Please design the ring that presses a cable's armour onto a cone. A sleeve pushes it with 4.5 kN while turning behind it; the ring itself should stand still on the wires.

Distances run from the sleeve's ledge toward the cone.
- Sleeve: flat ledge around a 15 mm bore. The space in front of it is 21 mm across for the first 0.9 mm.
- Cone: a 10° taper, 10 mm long, grows from 12.6 to 16.1 mm across, then a 35° slope rises to 19.2 mm (angles from the axis). The corner between them lies 10.6 mm from the ledge on 1.25 mm wire, and 8.0 mm on 0.8 mm wire or 0.2 mm tape.
- Body: its 19.3 mm bore surrounds ring and cone. Its end face comes as near as 1.3 mm to the ledge.
- Cable: outer sheath up to 14.8 mm slides through.

Yearly need: 20,000, for outdoor use.

The bore copies the cone. A 35° countersink goes from 18.8 to 18.1 mm over the first 0.5 mm and closes on tape. A 10° taper then narrows to 15 mm and presses wire along most of the cone's long taper.

The ring is 9.6 mm long to spread the wedge's load. With friction as low as 0.1 the hoop force is 4.5 kN / (2π tan 15.7°) = 2.5 kN. Over a 13 mm² section that averages nearly 200 MPa, and brass of about 310 MPa yield bears it.

Outside it measures 19.2 mm, so the body's bore backs the mouth, whose edge is only 0.2 mm thick. The collar, 20.6 mm across and 0.8 mm thick, centres the ring in the sleeve and stays clear of the body's end.

It is turned on the bar with the taper bored from the wide end, parted off, faced and nickel-plated.

The part in build123d (millimetres):

```python
"""Clamping ring; z = 0 is its mouth, and z runs toward the sleeve's ledge, which lies at z = 9.6."""

from math import radians, tan
from build123d import *

TAPER = tan(radians(10))  # wedges armour wires of 0.8 to 1.25, and locks itself on them
BRAID_TAPER = tan(radians(35))  # a second taper at the wide end closes fully on braid and tape
FINE_EDGE = 0.2
CABLE_BORE = 15  # clamping ring and sleeve slide over the outer sheath
CLAMP_BORE = 19.3  # guides the cone and backs the clamping ring's mouth
GUIDE_D = CLAMP_BORE - 0.1
RING_L = 9.6  # to spread the wedge's load
RING_MOUTH_D, RING_TAPER_D = 18.8, 18.1
COLLAR_D, COLLAR_L = 20.6, 0.8


def rise(wide, narrow, slope):
    """The length of a slope between two diameters."""
    return (wide - narrow) / 2 * slope


def profile(*points):
    """A half section through (diameter, z) points, closed along the axis."""
    with BuildSketch(Plane.XZ) as half:
        with BuildLine():
            Polyline((0, points[0][1]), *[(d / 2, z) for d, z in points], (0, points[-1][1]), close=True)
        make_face()
    return half.sketch


def rims(builder, *places):
    """The round edges at the given (diameter, z) places."""
    return [edge for edge in builder.edges().filter_by(GeomType.CIRCLE) for d, z in places
            if abs(2 * edge.radius - d) + abs(edge.arc_center.Z - z) < 0.001]


collar_z = RING_L - COLLAR_L
taper_start = rise(RING_MOUTH_D, RING_TAPER_D, 1 / BRAID_TAPER)
taper_end = taper_start + rise(RING_TAPER_D, CABLE_BORE, 1 / TAPER)
with BuildPart() as ring:
    # Barrel and collar
    revolve(profile((GUIDE_D, 0), (GUIDE_D, collar_z), (COLLAR_D, collar_z), (COLLAR_D, RING_L)))
    # Bore with both tapers
    revolve(profile((RING_MOUTH_D, 0), (RING_TAPER_D, taper_start), (CABLE_BORE, taper_end), (CABLE_BORE, RING_L)),
            mode=Mode.SUBTRACT)
    chamfer(rims(ring, (COLLAR_D, RING_L), (CABLE_BORE, RING_L)), FINE_EDGE)

result = ring.part
```
